A desktop screw-driving machine stands on a base that also houses its controls. This part forms the base's floor and sides. x runs from the centreline, y back from the deck's front edge, z up from the bench.
- Deck: 420 x 430 mm, underside at z 168, but at z 177 over the front 27 mm along its sides.
- The 40 kg machine stands on four 25 mm posts above 30 mm rubber feet, at (±165, 48) and (±190, 385). The feet's tops are at z 15.
- Front panel: upright at y -80 up to z 40, then leaning back 30° from vertical. Rear panel: at y 430. Both come off for service.
- Port plate, with the front sockets and the power switch: upright at y -75, in a recess from x 22 to 181. Two M3 screws hold it to the floor at (18, -63) and (185, -63).
- Controls plate, about 5 kg, held at (±166, 77), (±166, 189), (166, 412) and (-48, 412).
- A 262 x 134 mm hatch each side, centred on y 200, z 93.
- Six protective earth points inside.
- A rear fan draws cooling air in from below.
- 300 a year.

Floor and sides are one sheet of 1.5 mm DC01, laser cut and folded twice. The ends stay open, so both panels can come off.

The sheet can be this thin because it doesn't carry the machine. Each post stands directly over its foot, with a 9 mm hole between them for the foot's stud, so the floor is only squeezed there.

The sides stop 0.2 mm under the deck. Over the front 27 mm they rise 9 mm higher, into the deck's rebate, and their front edges follow the panel's 30° slope.

Each side has a 250 x 110 mm opening, which the hatch overlaps by 6 mm at the ends and 12 mm above and below. Air enters through 25 floor slots of 50 x 4 mm, just under 50 cm² in all.

An M4 thread would get only two turns in 1.5 mm, so the controls plate, port plate, earth points and hatches screw into clinch nuts. The tray is powder coated, but the earth points stay bare, because paint would insulate them.

The part in CadQuery (millimetres):

```python
"""Tray. Floor and sides in one sheet; cooling air comes in through the floor.

Here z = 0 is the floor's underside, 15 above the bench.
"""

import math
import cadquery as cq

SIDES = (-1, 1)
SHEET = 1.5
SEAM = 0.2
BASE_W, DECK_L, DECK_Z, FLOOR_Z = 420, 430, 180, 15
DECK_T = 12
DECK_LIP = 3
REBATE_L = 27
LIP_Y, LIP_Z, SLOPE = -80, 40, 30
WING_SCREW = 11
POSTS = [(s * x, y) for x, y in ((165, 48), (190, 385)) for s in SIDES]
RECESS_X = (22, 181)
PORT_Y = -75
EARTH_SPOTS = {"mains": (-190, 330), "supplies": (-190, 250), "rear left": (-199, 414), "rear right": (199, 414), "front left": (-196, -40), "front right": (196, -40)}
VENT_W, VENT_L, VENT_PITCH = 4, 50, 10
HATCH, HATCH_R, HATCH_SPOT, HATCH_LAP, HATCH_SCREW_PITCH = (250, 110), 8, (200, 93), 12, 200  # an opening in each side, beside the controls
GEAR_FEET = [(s * 166, y) for s in SIDES for y in (77, 189)] + [(166, 412), (-48, 412)]
CLEARANCE = {3: 3.4, 8: 9}
CLINCH = {3: 4.2, 4: 5.4}  # hole


def block(x, y, z):
    """A box; each size is (from, to)."""
    return cq.Workplane("XY", origin=(x[0], y[0], z[0])).box(x[1] - x[0], y[1] - y[0], z[1] - z[0], centered=False)


def floor_holes(d, spots):
    return cq.Workplane("XY").pushPoints(spots).circle(d / 2).extrude(SHEET)


def side_holes(d, spots):
    """Holes at (y, z) through both sides."""
    return cq.Workplane("YZ").pushPoints(spots).circle(d / 2).extrude(BASE_W / 2, both=True)


half, top, low = BASE_W / 2, DECK_Z - DECK_LIP - SEAM - FLOOR_Z, DECK_Z - DECK_T - SEAM - FLOOR_Z
crest = LIP_Y + (top + FLOOR_Z - LIP_Z) * math.tan(math.radians(SLOPE))

# Bent sheet, with an inside radius of one thickness
inside = block((SHEET - half, half - SHEET), (LIP_Y, DECK_L), (SHEET, top)).edges("|Y and <Z").fillet(SHEET)
tray = block((-half, half), (LIP_Y, DECK_L), (0, top)).edges("|Y and <Z").fillet(2 * SHEET).cut(inside)

# Sloping front, rebate for the deck, and room for the front and the port plate
slope = (
    cq.Workplane("YZ")
    .polyline([(LIP_Y, LIP_Z - FLOOR_Z), (crest, top), (LIP_Y, top)])
    .close()
    .extrude(half, both=True)
)
tray = (
    tray.cut(slope)
    .cut(block((-half, half), (REBATE_L - SEAM, DECK_L), (low, top)))
    .cut(block((-half, half), (LIP_Y, LIP_Y + SHEET + SEAM), (0, 2 * SHEET + 0.5)))
    .cut(block(RECESS_X, (LIP_Y, PORT_Y + SHEET + SEAM), (0, SHEET)))
)

# Floor: vents, posts and clinch nuts
vents = (
    cq.Workplane("XY", origin=(0, 20, 0))
    .rarray(VENT_PITCH, 1, 25, 1)
    .slot2D(VENT_L, VENT_W, 90)
    .extrude(SHEET)
)
port_plate_screws = [(RECESS_X[0] - 4, PORT_Y + 12), (RECESS_X[1] + 4, PORT_Y + 12)]
tray = (
    tray.cut(vents)
    .cut(floor_holes(CLEARANCE[8], POSTS))
    .cut(floor_holes(CLINCH[3], port_plate_screws))
    .cut(floor_holes(CLINCH[4], GEAR_FEET + list(EARTH_SPOTS.values())))
)

# Sides: hatches and screws
hatch_y, hatch_z = HATCH_SPOT[0], HATCH_SPOT[1] - FLOOR_Z
hatches = (
    cq.Workplane("YZ")
    .center(hatch_y, hatch_z)
    .rect(*HATCH)
    .extrude(half, both=True)
    .edges("|X")
    .fillet(HATCH_R)
)
hatch_screws = [
    (hatch_y + a * HATCH_SCREW_PITCH / 2, hatch_z + b * (HATCH[1] + HATCH_LAP) / 2)
    for a in SIDES
    for b in SIDES
]
sin, cos = math.sin(math.radians(SLOPE)), math.cos(math.radians(SLOPE))
front_side_screws = [
    (LIP_Y + up * sin + WING_SCREW * cos, LIP_Z - FLOOR_Z + up * cos - WING_SCREW * sin)
    for up in (30, 125)
]
rear_side_screws = [(DECK_L - WING_SCREW, z - FLOOR_Z) for z in (40, 145)]
tray = (
    tray.cut(hatches)
    .cut(side_holes(CLEARANCE[3], front_side_screws + rear_side_screws))
    .cut(side_holes(CLINCH[3], hatch_screws))
)

result = tray
```
